- Half of a clamp that ties a cross brace to a splayed landing leg on a spraying drone. A mating half closes from the opposite side, and bolts draw the two together.
- Datum: the point where both tube axes meet; z up the leg, x square to both tubes and into this half.
- Leg: 25 mm round, running through, with a cross hole of 4.5 mm along x at the origin.
- Brace: 20 mm round, running toward -y at 74° to the leg's upper part. It begins 20.8 mm from the origin and has a 4.5 mm hole along x at 36 mm.
- Load: about 220 N of pull along the brace in a 3 g landing.
- Mud, fertiliser, 0 to 40 °C, knocks from stones.
- 1,600 a year.

The joint must hold two tubes at an odd angle without welding, and come apart when a leg is bent. A half shell with two crossing troughs does that, and its shape pulls straight out of a two-part mould. At 1,600 a year moulding pays. Glass-filled nylon is tough and doesn't corrode.

Walls are 3 mm throughout. The leg trough is 36 mm high, and the brace trough reaches 48 mm from the leg's axis, so it holds 27 mm of brace. The troughs match the tubes at 12.5 and 10 mm radius. The shell stops 0.4 mm short of the middle plane, which leaves a gap for the bolts to close on the tubes.

Two 4.5 mm holes line up with those in the tubes, so M4 bolts carry the 220 N in shear and grip alone isn't relied on. The end faces have 1° of draft.

CAD program (build123d, mm):

```python
"""Right brace shell."""

import math
from build123d import *

X, Y, Z = Vector(1, 0, 0), Vector(0, 1, 0), Vector(0, 0, 1)
BOTH = (-1, 1)
CLEAR = {3: 3.4, 4: 4.5, 5: 5.5}  # ISO 273 medium clearance holes


def tan(angle):
    return math.tan(math.radians(angle))


def pair(size, middle=0):
    return (middle - size, middle + size)


LEG_SPLAY = 16
LEG_D = 25
BRACE_D = 20
TEE_WALL = 3
BRACE_SOCKET = 48
BRACE_SCREW = 36
BRACE_COLLAR = 36
SHELL_GAP = 0.8


def rod(start, way, d, length):
    return Solid.make_cylinder(d / 2, length, Plane(start, z_dir=way))


def point(place, *at):
    return (place * Pos(*at)).position


def heading(place, way):
    return point(place, *way) - place.position


LEVEL = Rot(-LEG_SPLAY, 0, 0)  # the frame's directions, seen from a leg
BRACE_WAY = heading(LEVEL, -Y)
SHELL_BOLTS = [(Vector(), LEG_D / 2 + TEE_WALL), (BRACE_WAY * BRACE_SCREW, BRACE_D / 2 + TEE_WALL)]


def shell_barrel(side, way, d, reach):
    """A round body whose ends are drafted toward side."""
    with BuildPart() as part:
        add(rod(way * -100, way, d + 2 * TEE_WALL, 200))
        for s, end in zip(BOTH, reach):
            split(bisect_by=Plane(way * end, z_dir=way * s + X * (side * tan(1))), keep=Keep.BOTTOM)
    return part.part


side = 1

with BuildPart() as part:
    add([shell_barrel(side, Z, LEG_D, pair(BRACE_COLLAR / 2)), shell_barrel(side, BRACE_WAY, BRACE_D, (0, BRACE_SOCKET))])
    Cylinder(LEG_D / 2, BRACE_COLLAR, mode=Mode.SUBTRACT)
    add([rod((0, 0, 0), BRACE_WAY, BRACE_D, BRACE_SOCKET), *(rod(at, side * X, CLEAR[4], LEG_D) for at, _ in SHELL_BOLTS)], mode=Mode.SUBTRACT)
    split(bisect_by=Plane((side * SHELL_GAP / 2, 0, 0), z_dir=side * X))

result = part.part
```
